The insert holds the live contacts of a motor's power socket, on a 200 V class supply. Z = 0 is the underside of the socket's shell, up is toward the plug, and x, y count from the centre.
- Shell, in flame-retardant PBT with 30% glass: opening 13.2 × 11.2 from z = 1 to 3.3; below it a recess 15.2 × 13.2, 1 deep, with the corner at +x, +y cut off by 1.2.
- Plug: six noses, 4 apart in x. They need pockets 3 × 3.2 centred at y = -3 and 3 × 4.9 at y = 2.15, down to z = -0.6.
- Contacts: 1 mm pins with a 1.4 collar, 0.5 high. Three phases at y = -3, z = -8.9 to 3.9; one earth at x = 0, y = 1.6, z = -4.4 to 4.9. Two places stay empty.
- Below: the phase pins enter a socket whose mouths are at z = -4.7. A bare earth contact sits close by.
- Fingers must not touch the pins; water must not pass. 20,000 a year.

Pins that are moulded in can't work loose and leave no open gap for water, so I mould the insert round all four, in flame-retardant glass-filled PBT.

The block is 13 × 11 and rises to z = 5.1. That is 1.2 above the phase pins' tips, which keeps fingers off them. The earth's tip is only 0.2 below the rim, so a finger can still touch it. It is joined to the motor's housing and gives no shock, but as drawn the block misses the need. The rim must rise by 1, to z = 6.1, which puts the earth's tip 1.2 down too; the plug must have room for that 1 mm round its noses, which is still to be checked. The pockets' floor is 1.4 thick and grips the collars in its middle. The two pocket lengths let the plug on one way only. Below the floor, sleeves 2.6 across cover the phase pins to z = -4.4, away from the earth contact.

A flange 1 mm wide and 1 high fits the shell's recess, so pulling the plug presses it against the ledge. Its cut corner sets the direction.

An ultrasonic weld joins and seals it to the shell. The block is moulded with a step 0.2 a side wider than the opening, with a 0.5 land and a 0.4 lead-in. This melts and fills the 0.1 of play round the block.

The model, in build123d:

```python
"""Socket insert. Six cells, moulded round four pins; the two without a pin are the brake version's. The front cells are longer, so that the plug goes on one way only."""

import math
from build123d import *

SOCKET_Z = 49
SHEET = 0.5
SHEETS = 60
STACK_Z = 16
STACK = SHEET * SHEETS  # stator and rotor are stacked to this height within 0.25, a sheet more or less as the strip runs
COAT = 0.2  # insulates the iron without a seam: through the slots, round their edges and over both end faces
CHEEK_H = 3.6
RING_BOARD_T = 1
RING_BOARD_Z = STACK_Z + STACK + COAT + CHEEK_H
RING_BOARD_TOP = RING_BOARD_Z + RING_BOARD_T
PHASE_SOCKET = (11.6, 5.4, 2.4)
INSERT_W, INSERT_L, INSERT_H, INSERT_PLAY = 13, 11, 5.1, 0.1
INSERT_RIM, INSERT_RIM_H, INSERT_KEY, INSERT_UNDER, CELL_FLOOR = 1, 1, 1.2, -2, -0.6
WELD_BITE, WELD_LAND, WELD_LEAD, WELD_FILL = 0.2, 0.5, 0.4, 2  # shear joint: a side over the shell's opening, its land and lead-in, and how high its melt fills the play
CELL_W, REAR_CELL_L, FRONT_CELL_L, FRONT_CELL_Y, SLEEVE_D, SLEEVE_END = 3, 3.2, 4.9, 2.15, 2.6, -4.4
PIN_PITCH, PIN_D, PIN_NOSE, PIN_COLLAR, PIN_COLLAR_H = 4, 1, 0.3, 1.4, 0.5
PHASE_PIN, EARTH_PIN = (-8.9, 3.9), (-4.4, 4.9)  # tail and tip: the earth makes first and breaks last, by 1 mm
PIN_ROW = SOCKET_Z - RING_BOARD_TOP - PHASE_SOCKET[2] / 2  # the phases' tails plug into the stator's socket
PHASE_SPOTS, EARTH_SPOT = [(k * PIN_PITCH, PIN_ROW) for k in (-1, 0, 1)], (0, 1.6)  # U, V, W, and the earth in the middle of the front row
MOULD_DRAFT = 1


def tan(degrees):
    return math.tan(math.radians(degrees))


def section(points):
    """Half section (radius, z) of a round body; a third number rounds that corner."""
    with BuildSketch(Plane.XZ) as half:
        Polygon(*[p[:2] for p in points], align=None)
        for r, z, radius in (p for p in points if len(p) == 3):
            fillet(half.vertices().sort_by_distance((r, z, 0))[0], radius)
    return half.sketch


def drafted(outline, amount, angle):
    """The outline extruded, with its sides leaning in by the angle (out, if negative)."""
    with BuildPart() as prisms:
        for face in outline.faces():
            way = face.normal_at() * math.copysign(1, amount)
            with BuildPart() as prism:
                extrude(face, amount)
                draft([side for side in prism.faces() if abs(side.normal_at().dot(way)) < 0.5], Plane(face.center(), z_dir=way), angle)
    return prisms.part


def insert_rim(play):
    """The insert's flange; one cut corner lets it in one way only."""
    with BuildSketch() as rim:
        Rectangle(INSERT_W + 2 * (INSERT_RIM + play), INSERT_L + 2 * (INSERT_RIM + play))
        chamfer(rim.vertices().sort_by(Axis((0, 0, 0), (1, 1, 0)))[-1], INSERT_KEY)
    return rim.sketch


def insert_opening(bite=0):
    """The shell's opening for the insert, or the weld's step that is so much wider all round."""
    with BuildSketch() as opening:
        RectangleRounded(INSERT_W + 2 * (INSERT_PLAY + bite), INSERT_L + 2 * (INSERT_PLAY + bite), 0.5 + bite)
    return opening.sketch


def pin_profile(tail, tip):
    """z = 0 is the underside of the insert's flange; the collar anchors the pin in the middle of the cells' floor."""
    r, end, low, high = PIN_D / 2, PIN_D / 2 - PIN_NOSE * tan(30), (INSERT_UNDER + CELL_FLOOR - PIN_COLLAR_H) / 2, (INSERT_UNDER + CELL_FLOOR + PIN_COLLAR_H) / 2
    return [(0, tail), (end, tail), (r, tail + PIN_NOSE), (r, low), (PIN_COLLAR / 2, low), (PIN_COLLAR / 2, high), (r, high), (r, tip - PIN_NOSE), (end, tip), (0, tip)]


def make_power_pin():
    with BuildPart() as pin:
        revolve(section(pin_profile(*PHASE_PIN)), Axis.Z)
    return pin.part


def make_earth_pin():
    with BuildPart() as pin:
        revolve(section(pin_profile(*EARTH_PIN)), Axis.Z)
    return pin.part


def socket_pins():
    return [*(Pos(*spot) * make_power_pin() for spot in PHASE_SPOTS), Pos(*EARTH_SPOT) * make_earth_pin()]


pins = True
welded = True

with BuildPart() as insert:
    add(drafted(insert_rim(0), INSERT_RIM_H, MOULD_DRAFT))
    with BuildSketch(mode=Mode.PRIVATE) as block:
        RectangleRounded(INSERT_W, INSERT_L, 0.5)
    add(drafted(Pos(0, 0, INSERT_RIM_H) * block.sketch, INSERT_H - INSERT_RIM_H, MOULD_DRAFT))
    add(drafted(block.sketch, INSERT_UNDER, MOULD_DRAFT))
    if welded:  # the step has melted into the shell's wall, and fills the play round the block
        add(drafted(Pos(0, 0, INSERT_RIM_H) * insert_opening(), WELD_FILL, MOULD_DRAFT))
    else:  # as moulded: the step of the shear joint, with its lead-in
        extrude(Pos(0, 0, INSERT_RIM_H) * insert_opening(WELD_BITE), WELD_LAND)
        add(drafted(Pos(0, 0, INSERT_RIM_H + WELD_LAND) * insert_opening(WELD_BITE), WELD_LEAD, 45))
    with BuildSketch(Plane.XY.offset(SLEEVE_END), mode=Mode.PRIVATE) as sleeves:  # cover the live tails down to the stator's socket
        with Locations(*PHASE_SPOTS):
            Circle(SLEEVE_D / 2)
    add(drafted(sleeves.sketch, INSERT_UNDER - SLEEVE_END, -MOULD_DRAFT))
    with BuildSketch(Plane.XY.offset(INSERT_H), mode=Mode.PRIVATE) as cells:
        with Locations(*PHASE_SPOTS):
            RectangleRounded(CELL_W, REAR_CELL_L, 0.5)
        with Locations(*[(x, FRONT_CELL_Y) for x, _ in PHASE_SPOTS]):
            RectangleRounded(CELL_W, FRONT_CELL_L, 0.5)
    add(drafted(cells.sketch, CELL_FLOOR - INSERT_H, MOULD_DRAFT), mode=Mode.SUBTRACT)
    if pins:
        add(socket_pins(), mode=Mode.SUBTRACT)

result = insert.part
```
